Squeezing a trigger with 25 N should send water down a tube at about 3 bar. We need the cylinder for that, held inside a controller grip. The child must see air bubbles in it.

Datum: the rear fixing peg, with the cylinder's axis running forward; mm.
- Peg: 3 mm, crosswise, on a shoulder 3 to one side of the cylinder's axis. A block 2.9 behind the peg's centre takes the push.
- Piston cap: rubber, for a 10 bore, 6 long, lips 10.7 across when free. Its front face rests 30.9 ahead, moves 11 in play, and 24 when the child fills the tube.
- A guide collar closes the mouth at 37. It has a 12.8 socket, 4 deep, and two opposite windows, above and below, 3.1 wide and reaching 2.4 behind the mouth.
- Tube: soft, 4 × 2.5, leaving downward 6.2 ahead. Its retainer has a 4.6 hole, is 3 thick and seats 7.5 below the axis.
- The grip leaves 17 across the barrel.

80,000 a year, always wet.

Bubbles must show, so the cylinder is translucent copolyester, injection moulded in one piece with tail and nozzle.

A rubber lip needs an even wall. The 10 mm bore is therefore straight and polished, without draft, on a side core drawn from the mouth. Its last millimetre opens to 10.8 mm, so the 10.7 mm lips enter without folding. With a 1.4 mm wall the hoop stress is 0.3 × 5/1.4 = 1.1 MPa.

When filling, the cap's front stops at 6.9 mm. The 1.2 mm waterway enters at 6.2 mm, so its edge at 6.8 mm is never covered. A second side core forms it.

The nozzle's tip is 2.4 mm, to enter the tube, and a 3.5 mm barb stretches it. The retainer then seats on the 4.6 mm root and squeezes the tube behind the barb.

Two barbs 0.3 mm high at the mouth catch the collar's windows. The tail is a 5.8 mm barrel with a 3 mm cross hole.

The part in CadQuery (millimetres):

```python
"""Punch master. Its tail is the origin; the mouth is toward -x and the nozzle points down."""

import math
import cadquery as cq

DRAFT, PIN_DRAFT = 1.0, 0.6
LEAD_IN = 0.3
SNUG = 0.06
PEG = 3
MEDIUM_BORE = 10
BARREL_WALL = 1.4
LIP_FLARE = 0.35
CATCH, CATCH_DEPTH, CATCH_WIDTH = 0.3, 2.2, 2.6  # the barbs that hold a collar on
TUBE_BORE = 2.5
WATERWAY = 1.2
NOZZLE_ROOT, NOZZLE_SHANK, NOZZLE_BARB, NOZZLE_LENGTH, TUBE_SEAT = 4.6, 3.25, 3.5, 7.5, 1.4
MASTER_MOUTH = 37
MASTER_FLOOR = 4.6
MASTER_NOZZLE = 6.2


def tan(degrees):
    return math.tan(math.radians(degrees))


def drafted(x0, x1, width, height):
    """A block across the XZ plane, drafted both ways from its parting there."""
    lean = 2 * tan(DRAFT) * height
    block = cq.Workplane("XZ")
    for way in (1, -1):
        half = (
            cq.Workplane("XZ", origin=((x0 + x1) / 2, 0, 0))
            .rect(x1 - x0, width)
            .workplane(offset=way * height)
            .rect(x1 - x0 - lean, width - lean)
            .loft(ruled=True)
        )
        block = half if way == 1 else block.union(half)
    return block


def revolved(start, way, profile):
    """A solid of revolution; profile: (radius, distance from start)."""
    way = cq.Vector(*way)
    across = way.cross(cq.Vector(0.3, 0.5, 0.8)).normalized()
    plane = cq.Plane(origin=start, xDir=across, normal=across.cross(way))
    return cq.Workplane(plane).polyline(profile).close().revolve(360, (0, 0), (0, 1))


def turned(start, way, steps):
    """A round bar; steps: (diameter, distance from start)."""
    return revolved(start, way, [(0, steps[0][1]), *((d / 2, t) for d, t in steps), (0, steps[-1][1])])


MASTER_TAIL = 5.8
MASTER_SEAT = (-MASTER_NOZZLE, 0, -7.5)

floor, mouth = (-MASTER_FLOOR, 0, 0), (-MASTER_MOUTH, 0, 0)
length = MASTER_MOUTH - MASTER_FLOOR
outside = MEDIUM_BORE + 2 * BARREL_WALL
r = outside / 2

# The outside of a cylinder; at its mouth are a tapered seat and two barbs for the collar.
barrel = turned(floor, (-1, 0, 0), [
    (1, -1.9),
    (outside - 1, -1.5),
    (outside + SNUG, -1),
    (outside + SNUG, length - 4),
    (outside + SNUG - 8 * tan(PIN_DRAFT), length - 0.25),
    (MEDIUM_BORE + 2 * LIP_FLARE, length),
])
ramp = revolved(mouth, (1, 0, 0), [
    (r - 0.6, 0.4),
    (r - 0.1, 0.4),
    (r + CATCH, CATCH_DEPTH - 0.3),
    (r + CATCH, CATCH_DEPTH + 1),
    (r - 0.6, CATCH_DEPTH + 1),
])
catches = ramp.intersect(
    drafted(-MASTER_MOUTH, -MASTER_MOUTH + CATCH_DEPTH, 2 * MEDIUM_BORE, CATCH_WIDTH / 2)
)

# The tail, drafted both ways from its parting
web = drafted(-MASTER_FLOOR + 1, -1, 5.2, 2.4)
tail_end = MASTER_TAIL - 2 * tan(DRAFT) * 3
tail = turned((0, 0, 0), (0, 1, 0), [(tail_end, -3), (MASTER_TAIL, 0), (tail_end, 3)])

# A barbed nozzle whose tip enters the 4 x 2.5 mm tube; the tube goes on up to the root, and the retainer up to seat.
root = NOZZLE_ROOT + SNUG
nozzle = turned(MASTER_SEAT, (0, 0, -1), [
    (5.2, -4),
    (5.2, 0),
    (root, 0),
    (root, TUBE_SEAT - 0.2),
    (root - 0.4, TUBE_SEAT),
    (NOZZLE_BARB + 0.15, TUBE_SEAT),
    (NOZZLE_BARB + 0.1, 2.8),
    (NOZZLE_SHANK, 3.8),
    (NOZZLE_SHANK, 5),
    (NOZZLE_BARB, 5),
    (NOZZLE_SHANK, NOZZLE_LENGTH - 1),
    (TUBE_BORE - 0.1, NOZZLE_LENGTH),
])

peg_hole = turned((0, -3, 0), (0, 1, 0), [
    (PEG + 0.6, 0),
    (PEG, LEAD_IN),
    (PEG - 0.06, 3),
    (PEG, 6 - LEAD_IN),
    (PEG + 0.6, 6),
])

# The straight, polished bore with its lead-in and a blind recess in its floor
bore = revolved(floor, (-1, 0, 0), [
    (0, -0.2),
    (WATERWAY / 2 + 0.2, -0.2),
    (WATERWAY / 2 + 0.3, 0),
    (MEDIUM_BORE / 2, 0),
    (MEDIUM_BORE / 2, length - 1),
    (MEDIUM_BORE / 2 + LIP_FLARE + 0.05, length),
    (0, length),
])
waterway = (
    cq.Workplane("XY", origin=(-MASTER_NOZZLE, 0, 0))
    .circle(WATERWAY / 2)
    .extrude(MASTER_SEAT[2] - NOZZLE_LENGTH)
)

result = (
    barrel.union(catches)
    .union(web)
    .union(tail)
    .union(nozzle)
    .cut(peg_hole)
    .cut(bore)
    .cut(waterway)
)
```
